This part closes a small quadcopter from below and shelters its video board. Dimensions in mm; x and y from the motors' centre, nose toward -y, z from the ground.

- It meets the frame's flat underside at z 12, within an outline 36.6 wide from y -34 to 41. At the nose, the upper shell and camera panel take the first 1.2 behind the face for |x| < 14.05.
- Four 1.4 x 6 screws (heads 2.7 across) at (±12, -27.8) and (±15.55, 28.5) clamp it. They need 4 of thread above z 13.
- The board's underside is at z 8.8, |x| < 13, y -22 to 19. It gives off up to 2 W. Its tallest part, 16 wide at the front edge, hangs to z 6.75.
- A downward camera at (0, 26.5) has a lens 5 across that ends at z 7.4.
- Keep 4 clear of the ground.
- Rotor wash blows down both flanks. 60,000 a year.

A 6 mm screw that needs 4 mm of thread above z 13 must have its head at z 11. That fixes the cover's seats: 1 mm of ABS under each head, at the top of a pocket 3.1 mm across. The rear pockets lie in the sloping flank, so they open sideways. The cavity's pins form them, and the moulding needs no slide. The upright walls at nose and tail lean out toward the rim by 0.6°, inside and outside, so that core and cavity draw freely. If they carried on the slope of the frame's walls above, they would lean in toward the rim and undercut the mould by 0.03 mm inside and 0.04 mm outside.

The wall is about 1 mm, but grows to about 1.8 mm in the ramp behind the nose, and the lowest point is at z 5.0. Toward the nose the floor ramps up, which would foul the board's tallest part, so a flat relief at z 6.4 clears it.

For the 2 W I cut 21 slots of 1.3 x 7 mm under the board and three more in each flank, where the rotor wash passes. Each slot is narrow enough to keep fingers out.

The downward camera looks through a 4.4 mm window that flares outward, so its edge stays out of the view. A round hood inside shields the lens from stray light.

The part in build123d (millimetres):

```python
"""Belly cover."""

import functools
import math
from build123d import *

DRAFT = 0.6
LEAN = -math.tan(math.radians(DRAFT))  # negative: the cover widens upward, to its rim
WALL = 1.0
THIN = 0.95
SLIP = 0.1  # play between mouldings that don't move
BOTTOM = (Align.CENTER, Align.CENTER, Align.MIN)
HALF_W, CREASE_X, NOSE_Y, TAIL_Y, TOP_Z, CROWN = 18.3, 14.5, -34, 41, 30.8, 1.4
BELLY_Z, BELLY_CROWN, CHIN_Z, BELLY_RAMP = 5.0, 0.8, 8.2, 14.5
OUTLINES = [  # x, nose, tail, top, belly, chin, nose radius, tail radius, droop of the top's ends
    (0, NOSE_Y, TAIL_Y, TOP_Z, BELLY_Z, CHIN_Z, 4.8, 1.6, 0.4),
    (CREASE_X, NOSE_Y + CROWN, TAIL_Y - CROWN, TOP_Z - CROWN, BELLY_Z + BELLY_CROWN, CHIN_Z + CROWN, 4.2, 1.6, 0.4),
    (16.8, -30.1, 37.4, 28.0, 8.4, 10.9, 3.0, 1.6, 0.3),
    (HALF_W, -27.2, 34.6, 26.0, 11.2, 11.5, 1.5, 1.5, 0.1),
]
INWARD = [(0, 1), (0.4, 1), (0.8, 0.7), (1, 0.3)]  # a wall's share across and round each outline
END_R = CREASE_X**2 / (2 * CROWN) + CROWN / 2  # nose and tail in plan
FLOOR_Z = 12
APRON_X = 14.05
PANEL_T = 1.2
CLEAR_D = 1.6
POCKET_D = 3.1
BODY_SCREWS = [(s * x, y) for x, y in ((12, -27.8), (15.55, 28.5)) for s in (-1, 1)]
VIDEO_FRONT = -22
FLOW_Y = 26.5
FLOW_LENS_D = 5
FLOW_WINDOW_D = 4.4
VENT_W, VENT_L, VENT_Y, VENT_PITCH, VENTS = 1.3, 7, -2, (3.6, 9.5), (7, 3)
SIDE_VENT_X = 15.0
RELIEF, RELIEF_Y, RELIEF_Z = (16.4, 6), VIDEO_FRONT - 0.2, 6.4  # in the belly, under the front camera's flex socket


def side_outline(x, nose, tail, top, belly, chin, front_r, rear_r, droop):
    """The body seen from the side at x, as the poles of eight curves. Nose, tail and flank lean out toward the rim by the draft."""
    rise = lambda z: (z - FLOOR_Z) * LEAN
    at = lambda y, z: Vector(x - math.copysign(x != 0, x) * rise(z), y, z)
    front, rear = lambda z: at(nose + rise(z), z), lambda z: at(tail - rise(z), z)
    brow, rump, peak = at(nose + 1.3 * front_r, top - droop), at(tail - 1.3 * rear_r, top - droop), at((nose + tail) / 2, top + droop)
    low_front, low_rear = top - droop - front_r, top - droop - rear_r
    keel_front, keel_rear = at(nose + BELLY_RAMP, belly), at(tail - BELLY_RAMP, belly)
    return [
        (front(chin), front(low_front)),
        (front(low_front), front(low_front + 0.55 * front_r), brow + (brow - peak).normalized() * 0.7 * front_r, brow),
        (brow, peak, rump),
        (rump, rump + (rump - peak).normalized() * 0.7 * rear_r, rear(low_rear + 0.55 * rear_r), rear(low_rear)),
        (rear(low_rear), rear(chin)),
        (rear(chin), at(tail - 0.6 * BELLY_RAMP, belly), keel_rear),
        (keel_rear, keel_front),
        (keel_front, at(nose + 0.6 * BELLY_RAMP, belly), front(chin)),
    ]


def band(first, middle, last):
    """The faces of a smooth loft through three outlines."""
    return [Face.make_bezier_surface([list(a), [2 * q - (p + r) / 2 for p, q, r in zip(a, b, c)], list(c)]) for a, b, c in zip(first, middle, last)]


@functools.cache
def skin(wall=0.0, open_side=0, nose_back=0.0):
    """The crowned middle band and its two bevels. With a wall: the room inside, open below (-1) or above (1)."""
    def outline(k, side):
        x, nose, tail, top, belly, chin, front_r, rear_r, droop = OUTLINES[k]
        across, inset = (wall * share for share in INWARD[k])
        top, belly, chin = top - inset, belly + inset, chin + inset
        if open_side < 0:
            belly, chin = belly - 12, chin - 12
        if open_side > 0:
            top += 12
        nose += inset + nose_back * (k < 2) + nose_back / 2 * (k == 2)
        return side_outline(side * (x - across), nose, tail - inset, top, belly, chin, front_r - inset * 0.9, rear_r - inset * 0.9, droop)

    faces = band(outline(1, -1), outline(0, 1), outline(1, 1))
    for side in (-1, 1):
        faces += band(*(outline(k, side) for k in (1, 2, 3)))
        faces.append(Face(Wire([Edge.make_bezier(*poles) for poles in outline(3, side)])))
    return Solid(Shell(faces)).fix()


@functools.cache
def nose_slab(depth, thickness, half_width):
    """A leaning, curved slab that follows the nose, from depth behind its face."""
    with BuildPart() as slab:
        with BuildSketch():
            with Locations((0, NOSE_Y - FLOOR_Z * LEAN + END_R)):
                Circle(END_R - depth)
                Circle(END_R - depth - thickness, mode=Mode.SUBTRACT)
            with Locations((0, NOSE_Y)):
                Rectangle(2 * half_width, 20, mode=Mode.INTERSECT)
        extrude(amount=TOP_Z, dir=(0, LEAN, 1))
    return slab.part


body, room, within = skin(), skin(WALL, 1, PANEL_T + 2 * SLIP), skin(WALL / 2, 1, PANEL_T + 2 * SLIP)
apron = nose_slab(-2, 2 + PANEL_T + SLIP, APRON_X + SLIP)
seat_z = FLOOR_Z - WALL
with BuildPart() as bosses:
    with Locations(*[(x, y, BELLY_Z) for x, y in BODY_SCREWS]):
        Cone(POCKET_D / 2 + THIN + 0.15, POCKET_D / 2 + THIN, FLOOR_Z - BELLY_Z, align=BOTTOM)
    with Locations((0, FLOW_Y, BELLY_Z)):
        Cylinder(FLOW_LENS_D / 2 + 0.3 + THIN, 3, align=BOTTOM)
    add(within, mode=Mode.INTERSECT)
with BuildPart() as cover:
    add(body)
    Box(100, 100, FLOOR_Z, align=BOTTOM, mode=Mode.INTERSECT)
    add(room, mode=Mode.SUBTRACT)
    add(bosses.part)
    add(apron, mode=Mode.SUBTRACT)
    # Relief under the front camera's flex socket
    with BuildSketch(Plane.XY.offset(RELIEF_Z)):
        with Locations((0, RELIEF_Y)):
            RectangleRounded(*RELIEF, 0.4, align=(Align.CENTER, Align.MIN))
    extrude(amount=WALL, taper=-DRAFT, mode=Mode.SUBTRACT)
    # Screw pockets
    with Locations(*[(x, y, BELLY_Z - 1) for x, y in BODY_SCREWS]):
        Cone(POCKET_D / 2 + 0.15, POCKET_D / 2, seat_z - BELLY_Z + 1, align=BOTTOM, mode=Mode.SUBTRACT)
        Cylinder(CLEAR_D / 2, FLOOR_Z, align=BOTTOM, mode=Mode.SUBTRACT)
    with BuildSketch(Plane.XY.offset(seat_z)):  # the rear ones open to the bevel
        with Locations(BODY_SCREWS[-1]):
            Rectangle(POCKET_D, POCKET_D, align=(Align.MIN, Align.CENTER))
        mirror(about=Plane.YZ)
    extrude(amount=BELLY_Z - seat_z, taper=-DRAFT, mode=Mode.SUBTRACT)
    # Vents under the video board's chips and, for the rotors' wash, in both bevels; the flow camera's window with its hood
    with BuildSketch():
        with Locations((0, VENT_Y)):
            with GridLocations(*VENT_PITCH, *VENTS):
                SlotOverall(VENT_L, VENT_W, rotation=90)
            with GridLocations(2 * SIDE_VENT_X, VENT_PITCH[1], 2, VENTS[1]):
                SlotOverall(VENT_L, VENT_W, rotation=90)
    extrude(amount=FLOOR_Z, mode=Mode.SUBTRACT)
    with Locations((0, FLOW_Y, BELLY_Z - 0.5)):
        Cone(FLOW_WINDOW_D / 2 + 1.2, FLOW_WINDOW_D / 2, 1.5, align=BOTTOM, mode=Mode.SUBTRACT)
    with Locations((0, FLOW_Y, BELLY_Z + WALL)):
        Cylinder(FLOW_LENS_D / 2 + 0.3, 3, align=BOTTOM, mode=Mode.SUBTRACT)

result = cover.part
```
